Design the cap that hides the hub screw of a pool cleaner's wheel and that an owner can take out with a screwdriver, again and again. It sits in the wheel's cover, in a recess 29.4 mm across and 2 mm deep; from the recess floor a 22.5 mm bore runs 3.7 mm further in and ends at a square edge. Measured from that floor, the fixed screw head, 8 mm across, comes up to 0.6 mm, its 12 mm washer to 4.1 mm, and a bearing's face lies at 5.5 mm; the cap turns with the wheel in chlorinated water, carries no load, and 40,000 are used a year.

Repeated removal points to a snap in acetal, which bends and recovers well, and one injection moulding can hold it all. The cap is a disc 29 mm across and 2 mm thick, flush with the wheel's cover.

Four fingers, 0.85 mm thick, reach through the bore and stop 0.3 mm short of the bearing. Their beads catch 0.3 mm behind its inner edge. To pass the bore they bend 0.3 mm. Each finger is a piece of a ring, so its inner corners lie 0.55 mm from the neutral axis, further than in a flat strip. With about 4.1 mm from root to bead, the strain is 3 x 0.55 x 0.3 / 4.1² = 2.9%, about the middle of the 2 to 4% usually allowed for acetal in frequent use. The catch slopes at 40 degrees to the axis, so a pull bends the fingers inward and the plug comes out.

A 4 mm wide notch in the rim admits a screwdriver, and an undercut behind it gives the tip something to lift. So small a catch needs a test over many removals.

The model, in FreeCAD:

```python
"""Hub plug. z runs outward along the wheel's axis; the recess floor, from which the brief measures, lies at z = 24.5."""

import math
import FreeCAD as App
import Part
from FreeCAD import Vector

PLAY = 0.2
FAR = 400  # reach of a cut that goes through all
CROSS_Z = 26.5
CROSS_SKIN = 2
PLUG_D = 29
PLUG_SKIRT_D = 22.4
PLUG_BEAD = 0.35
PLUG_CATCH_ANGLE = 40  # to the axis, so that it comes out again
PLUG_FINGER_T = 0.85
PLUG_SLOT_W = 11.6
PLUG_TIP_Z = 19.3
PLUG_NOTCH = (1, 4)
PLUG_UNDERCUT = (3, 1)  # reach and height, for a screwdriver's tip
CATCH_Z = 20.8


def tan(degrees):
    return math.tan(math.radians(degrees))


def slab(x=(-FAR, FAR), y=(-FAR, FAR), z=(-FAR, FAR)):
    return Part.makeBox(x[1] - x[0], y[1] - y[0], z[1] - z[0], Vector(x[0], y[0], z[0]))


def plug_undercut():
    reach, height = PLUG_UNDERCUT
    return slab((-PLUG_NOTCH[1] / 2, PLUG_NOTCH[1] / 2), (-PLUG_D, reach - PLUG_D / 2), (CROSS_Z - CROSS_SKIN, CROSS_Z - CROSS_SKIN + height))


under_z, r = CROSS_Z - CROSS_SKIN, PLUG_SKIRT_D / 2
catch_z = CATCH_Z + PLAY / 4 / tan(PLUG_CATCH_ANGLE)
bead_z = catch_z - PLUG_BEAD / tan(PLUG_CATCH_ANGLE)

# Four snap fingers
points = [Vector(x, 0, z) for x, z in (
    (r, under_z), (r, catch_z), (r + PLUG_BEAD, bead_z), (r + PLUG_BEAD, bead_z - 0.15), (r, PLUG_TIP_Z),
    (r - PLUG_FINGER_T + 0.05, PLUG_TIP_Z), (r - PLUG_FINGER_T, under_z))]
profile = Part.Face(Part.makePolygon(points + points[:1]))
fingers = profile.revolve(Vector(0, 0, 0), Vector(0, 0, 1), 360)
slot = (-PLUG_SLOT_W / 2, PLUG_SLOT_W / 2)
fingers = fingers.cut(slab(y=slot)).cut(slab(x=slot))

disc = Part.makeCylinder(PLUG_D / 2, CROSS_SKIN, Vector(0, 0, under_z))
disc = disc.makeChamfer(0.5, [e for e in disc.Edges if e.CenterOfMass.z > CROSS_Z - 0.01])
plug = disc.fuse(fingers)

# A notch lets a screwdriver in, and an undercut takes its tip, to lift the plug off the hub screw
plug = plug.cut(slab((-PLUG_NOTCH[1] / 2, PLUG_NOTCH[1] / 2), (-FAR, PLUG_NOTCH[0] - PLUG_D / 2)))
plug = plug.cut(plug_undercut())

result = plug.removeSplitter()
Part.show(result)
```
